Rental customers pull on cables, and this piece guides a motor's four leads out through the side of its rear cover. Datum: the cover's outer side, level with the shaft, on the line of leads.

- Leads: 1.1 mm, in one row at heights 5.5, 1.1, -3.3 and -5.5 mm; glued in as strain relief
- Cover: wall 1.25 mm thick, with a notch 13.7 mm high and 6 mm long, open toward the stator; the row lies 3.3 mm from the stator
- The cover slides over the piece from the tail and must then trap it
- Inside: 16.4 mm of height, and a circuit board's edge 2.5 mm from the outer side; beside the stator, the winding comes to 2.4 mm from that side, and its plastic liner, 0.3 mm thick on the stator's face, to 2.1 mm
- Outside: up to 4 mm may stand out
- No bare metal edge may touch a lead; dust stays out
- 1,000 a year

Smooth insulating holes and a hooked shape in one small piece suit moulding, here in PA6. The mould parts along the row of leads, and all sides taper 1° from there. One slide forms the outer recess and the holes.

The neck is 13.4 mm high and fills the notch with 0.15 mm of play at each end. Behind the wall, a lip 14.8 mm high hooks over by 0.55 mm a side. It ends 2.15 mm inside the cover, just short of the board. Beside the stator its taper brings that to 2.1 mm, level with the winding's liner; the lip's 0.15 mm of play behind the wall takes up the scatter. Outside, a 15.4 mm body overlaps both ends of the notch. Once the cover is on, the grommet can't leave.

Lead holes are 1.2 mm, which leaves a thin film for glue. They start in a recess 12.8 x 3.2 mm and 1.1 mm deep. The row has six holes at 2.2 mm pitch. The two spare ones end blind, so no dust gets through them. The piece stands out 2.5 mm.

Without glue, dust has a way in round the neck. It ends 0.15 mm short of the stator, and nothing else covers that slit, 13.4 mm long. So the neck gets a bead of the leads' glue all round, enough to fill its 0.15 mm of play. The cover goes on and is screwed down while the bead is wet, so that it still seats on the stator.

The part in CadQuery (millimetres):

```python
"""Lead grommet."""

import cadquery as cq

EDGE = 0.2
LEAD_IN = 0.3
WIDTH = 28
BELL_ROOM_D = 25.5
REAR_ROOM_DEPTH = 6
LEAD_HOLE_D = 1.2
LEAD_PITCH = 2.2
LEAD_HOLES = 6
LEAD_LEVEL = 3.3  # behind the stator
GROMMET_FACE = (15, 6.4, 1.2)  # high, wide, thick
GROMMET_BODY = (15.4, 5.6, 1.3)
GROMMET_RECESS = (12.8, 3.2, 1.1)
GROMMET_NOTCH, GROMMET_LIP, GROMMET_LIP_T, GROMMET_PLAY = 13.7, 14.8, 0.75, 0.15
DRAFT = 1
LEAD_OUTLETS = {"B+": 0, "A+": 2, "B-": 4, "A-": 5}  # the grommet's holes, from the top
LEAD_HEIGHTS = {lead: ((LEAD_HOLES - 1) / 2 - k) * LEAD_PITCH for lead, k in LEAD_OUTLETS.items()}


def grommet_hollows():
    """The recess and the six lead holes. The two spare ones are blind, to keep dust out."""
    high, wide, deep = GROMMET_RECESS
    face = cq.Workplane("YZ", origin=(-GROMMET_BODY[2] - GROMMET_FACE[2], 0, 0))
    recess = (
        face.placeSketch(cq.Sketch().rect(high, wide).vertices().fillet(LEAD_HOLE_D / 2))
        .extrude(deep, taper=3 * DRAFT)
        .faces(">X")
        .edges()
        .fillet(EDGE)
    )
    holes = (
        face.rarray(LEAD_PITCH, 1, LEAD_HOLES, 1)
        .circle(LEAD_HOLE_D / 2)
        .extrude(GROMMET_BODY[2] + GROMMET_FACE[2])
    )
    outlets = (
        face.pushPoints([(up, 0) for up in LEAD_HEIGHTS.values()])
        .circle(LEAD_HOLE_D / 2)
        .extrude(GROMMET_FACE[1])
    )
    return recess.union(holes).union(outlets)


def grommet_blank():
    """Origin on the cover's outer side, in the middle of the row of holes: x runs into the cover, y up, z toward the tail.

    All sides have draft from z = 0.
    """
    face_h, face_w, face_t = GROMMET_FACE
    body_h, body_w, body_t = GROMMET_BODY
    wall = (WIDTH - BELL_ROOM_D) / 2 + GROMMET_PLAY
    blank = (
        cq.Workplane("XY", origin=(-body_t - face_t / 2, 0, 0))
        .placeSketch(cq.Sketch().rect(face_t, face_h).vertices().fillet(LEAD_IN))
        .extrude(face_w / 2, both=True, taper=DRAFT)
    )
    body = (
        cq.Workplane("XY")
        .center(-GROMMET_PLAY - body_t / 2, 0)
        .rect(body_t, body_h)
        .extrude(body_w / 2, both=True, taper=DRAFT)
    )
    blank = blank.union(body)
    # The neck fills the cover's notch, with glue in its play, and the lip hooks behind its wall
    neck_start, neck_end = -body_t / 2, wall + GROMMET_LIP_T / 2  # ends inside the lip
    for reach in (REAR_ROOM_DEPTH - LEAD_LEVEL - GROMMET_PLAY, GROMMET_PLAY - LEAD_LEVEL):
        neck = (
            cq.Workplane("XY")
            .center((neck_start + neck_end) / 2, 0)
            .rect(neck_end - neck_start, GROMMET_NOTCH - 2 * GROMMET_PLAY)
            .extrude(reach, taper=DRAFT)
        )
        lip = (
            cq.Workplane("XY")
            .center(wall + GROMMET_LIP_T / 2, 0)
            .rect(GROMMET_LIP_T, GROMMET_LIP)
            .extrude(reach, taper=DRAFT)
        )
        blank = blank.union(neck).union(lip)
    return blank


result = grommet_blank().cut(grommet_hollows())
```
